This piece turns a micro servo's arm with 0.265 N m at stall. Heights count from the underside of its toothed portion. A 9-tooth pinion, module 0.3, 20 degrees, shifted outward by 0.5 module, drives it 3.44 times slower from an axis 6.0 mm away, between -0.3 and 2.7 mm. Ball bearings of 5 mm bore, at 3.8 to 5.8 mm, and 1.5 mm bore, at -7.1 to -4.6 mm, carry it; between them an idle gear with a 2.0 mm bore spins on it up to -0.05 mm. Below, a sensor grips a 1.5 mm shaft with a flat, 1.1 mm across, down to -9.1 mm. Above, arms fit a 21-tooth, 4.8 mm spline ending at 10 mm, with an M2 screw, and a pushrod 10 mm from the axis pulls up to 26.5 N at 10.7 mm. Fixed shoulders outside 4.04 mm radius, from 2.7 to 3.8 mm high, limit the swing to 97 degrees each way. 50,000 a year.

Teeth, spline, stem and a stop in one piece leave no joint to slip under 0.265 N m. A hob would cut through the stop lug, so at 50,000 a year the gear is metal injection moulded in 16MnCr5, then tapped, case-hardened and ground.

The wheel has 31 teeth, shifted inward by 0.5 module, and a 2.5 mm face. Its tooth force is 265 / 4.65 = 57 N, so each tooth foot has a 0.2 mm radius against cracking. A ring pocket 1.5 mm deep evens the wall for sintering.

The lug is 1.6 mm wide, reaches 4.8 mm and stands 1.1 mm above the wheel. It is rooted opposite the mesh, in teeth that the limited swing never uses.

Journals of 4.994 and 1.494 mm slide into the bearings. The stem is 1.97 mm, to let the idle gear spin, and its lower shoulder rests on the small bearing. A 5.7 mm collar stops 0.1 mm below the upper one.

The model, in build123d:

```python
"""Output gear. The gear with its shaft, in one, drawn finished; as moulded, it has stock on the stem and both journals, and a cored hole for the tap."""

import math
from collections import namedtuple
from build123d import *

UPPER_SEAM = 18.3
SMALL_R = 0.2
DECK = 0.8
DECK_SUNK = 0.7
DECK_TOP = UPPER_SEAM - DECK_SUNK
LEAD_IN = 0.3
INSIDE_R = 0.35
TURRET_D = 11.3
RING_TOP = 28.8
Gear = namedtuple("Gear", "teeth shift topping backlash")
MODULE, PRESSURE_ANGLE = 0.3, 20  # those of the hobbed pinion that drives it
BACKLASH = 0.02
OUTPUT_WHEEL = Gear(31, -0.5, 0, BACKLASH)
FACE_A, FACE_B, FACE_C, FACE_OUTPUT = 0.8, 1.0, 1.4, 2.5
OUTPUT_ROOT_R = 0.2  # the moulded output wheel takes its root radius from the mould, the other gears from the hob
BORE_PLAY = 0.03
BREAK = 0.1
DECK_GAP = 0.2
WHEEL_GAP = 0.45
OUTPUT_GAP = 0.3
OUTPUT_FLOAT = 0.1
WHEEL_A_Z = DECK_TOP + DECK_GAP
WHEEL_B_Z = WHEEL_A_Z + FACE_A + WHEEL_GAP
WHEEL_C_Z = WHEEL_B_Z + FACE_B + WHEEL_GAP
OUTPUT_Z = WHEEL_C_Z + FACE_C + OUTPUT_GAP
Bearing = namedtuple("Bearing", "bore outside width inner_land outer_land")
UPPER_BEARING, LOWER_BEARING = Bearing(5.0, 8.0, 2.0, 5.8, 7.2), Bearing(1.5, 6.0, 2.5, 3.0, 4.8)
JOURNAL_PLAY = 0.006
RING_GAP = 0.02
UPPER_BEARING_Z = RING_TOP - DECK - UPPER_BEARING.width
LOWER_BEARING_Z = DECK_TOP - LOWER_BEARING.width
SPLINE_TEETH, SPLINE_D, SPLINE_ROOT, SPLINE_LENGTH, SPLINE_TOP = 21, 4.8, 4.3, 2.9, 32.2
COLLAR_D = 5.7
TAP_DRILL = 1.6
TAP_DEPTH = 4.4
TAP_DRILL_DEPTH = 5.2
STEM_BORE = 2.0
STEM_FLAT = 1.1
FLAT_LENGTH = 2.0
STEM_D, STEM_LENGTH = STEM_BORE - BORE_PLAY, OUTPUT_Z - DECK_TOP
LUG_WIDTH = 1.6
LUG_HEIGHT = 1.1
LUG_REACH = 4.8
WHEEL_HUB_R, RIM_R, POCKET_DEPTH = 1.8, 3.2, 1.5
HORN_ANGLE = -55
HORN_SCREW_D = 2.0
HANGING = (Align.CENTER, Align.CENTER, Align.MAX)


def polar(radius, degrees):
    return radius * math.cos(math.radians(degrees)), radius * math.sin(math.radians(degrees))


def tip_diameter(gear):
    return MODULE * (gear.teeth + 2 + 2 * gear.shift - 2 * gear.topping)


def rims(part, z, radius, x=0.0):
    """The circular edges of that radius at height z, about an axis on the centre line."""
    return [e for e in part.edges().filter_by(GeomType.CIRCLE) if abs(e.radius - radius) < 0.02 and (e.arc_center - Vector(x, 0, z)).length < 0.001]


def toothed(gear, root_r=0.0):
    """The outline of a spur gear, with a tooth on +x and that radius at the foot of each flank."""
    alpha = math.radians(PRESSURE_ANGLE)
    pitch = MODULE * gear.teeth / 2
    base, tip = pitch * math.cos(alpha), tip_diameter(gear) / 2
    root = pitch + MODULE * (gear.shift - 1.25)
    thickness = MODULE * (math.pi / 2 + 2 * gear.shift * math.tan(alpha)) - gear.backlash

    def half_angle(radius):
        roll = math.acos(min(base / radius, 1))
        return math.degrees(thickness / (2 * pitch) + math.tan(alpha) - alpha - math.tan(roll) + roll)

    radii = [root + (tip - root) * k / 5 for k in range(6)]
    step = 360 / gear.teeth
    with BuildSketch() as outline:
        with BuildLine():
            for middle in (k * step for k in range(gear.teeth)):
                rising = [polar(r, middle - half_angle(r)) for r in radii]
                falling = [polar(r, middle + half_angle(r)) for r in reversed(radii)]
                Spline(rising)
                ThreePointArc(rising[-1], polar(tip, middle), falling[0])
                Spline(falling)
                ThreePointArc(falling[-1], polar(root, middle + step / 2), polar(root, middle + step - half_angle(root)))
        make_face()
        if root_r:
            fillet([v for v in outline.vertices() if Vector(v).length < root + 0.001], root_r)
    return outline.sketch


def serrated(under=0.0):
    """The outline of the output spline, so much under size, with a tooth on +x."""
    step = 360 / SPLINE_TEETH
    tooth = [(SPLINE_ROOT, -0.38), (SPLINE_D, -0.12), (SPLINE_D, 0.12), (SPLINE_ROOT, 0.38)]
    with BuildSketch() as outline:
        Polygon(*[polar((d - under) / 2, (k + part) * step) for k in range(SPLINE_TEETH) for d, part in tooth], align=None)
    return outline.sketch


stock = 0.0
hole = HORN_SCREW_D

collar, top = UPPER_BEARING_Z - OUTPUT_FLOAT - OUTPUT_Z, SPLINE_TOP - OUTPUT_Z
spline_z, flat_z = top - SPLINE_LENGTH, LOWER_BEARING_Z - OUTPUT_Z
upper, lower = ((bearing.bore - JOURNAL_PLAY) / 2 + stock for bearing in (UPPER_BEARING, LOWER_BEARING))
stem = STEM_D / 2 + stock
with BuildPart() as gear:
    extrude(toothed(OUTPUT_WHEEL, OUTPUT_ROOT_R), amount=FACE_OUTPUT)
    with BuildSketch(Plane.XZ):
        Polygon((0, FACE_OUTPUT), (COLLAR_D / 2, FACE_OUTPUT), (COLLAR_D / 2, collar), (upper, collar), (upper, spline_z - LEAD_IN), (SPLINE_D / 2 + RING_GAP, spline_z), (0, spline_z), align=None)
    revolve(axis=Axis.Z)
    extrude(Location((0, 0, spline_z), (0, 0, HORN_ANGLE)) * serrated(), amount=SPLINE_LENGTH)
    with BuildSketch(Plane.XZ):
        Polygon((SPLINE_ROOT / 2 - BREAK, top), (SPLINE_D / 2 + BREAK, top - LEAD_IN - BREAK), (SPLINE_D / 2 + BREAK, top), align=None)
    revolve(axis=Axis.Z, mode=Mode.SUBTRACT)
    # The stop lug, rooted in the teeth that never mesh
    with BuildSketch():
        Rectangle(TURRET_D / 2, LUG_WIDTH, align=(Align.MIN, Align.CENTER))
        Circle(LUG_REACH, mode=Mode.INTERSECT)
    extrude(amount=FACE_OUTPUT + LUG_HEIGHT)
    # The wheel is cored out from below, for an even wall
    with BuildSketch():
        Circle(RIM_R)
        Circle(WHEEL_HUB_R, mode=Mode.SUBTRACT)
    extrude(amount=POCKET_DEPTH, mode=Mode.SUBTRACT)
    fillet(rims(gear, POCKET_DEPTH, RIM_R) + rims(gear, POCKET_DEPTH, WHEEL_HUB_R), INSIDE_R)
    # The stem, with a radius at its root, the lower journal, and the flat toward +y
    Cylinder(stem, STEM_LENGTH, align=HANGING)
    Cylinder(lower, FLAT_LENGTH - flat_z, align=HANGING)
    fillet(rims(gear, 0, stem), SMALL_R)
    with Locations((0, STEM_FLAT - LOWER_BEARING.bore / 2, flat_z)):
        Box(STEM_BORE, STEM_BORE, FLAT_LENGTH, align=(Align.CENTER, Align.MIN, Align.MAX), mode=Mode.SUBTRACT)
    chamfer(gear.edges().group_by(Axis.Z)[0], SMALL_R)
    with Locations((0, 0, top)):
        Cylinder(hole / 2, TAP_DEPTH, align=HANGING, mode=Mode.SUBTRACT)
        Cylinder(TAP_DRILL / 2, TAP_DRILL_DEPTH, align=HANGING, mode=Mode.SUBTRACT)

result = gear.part
```
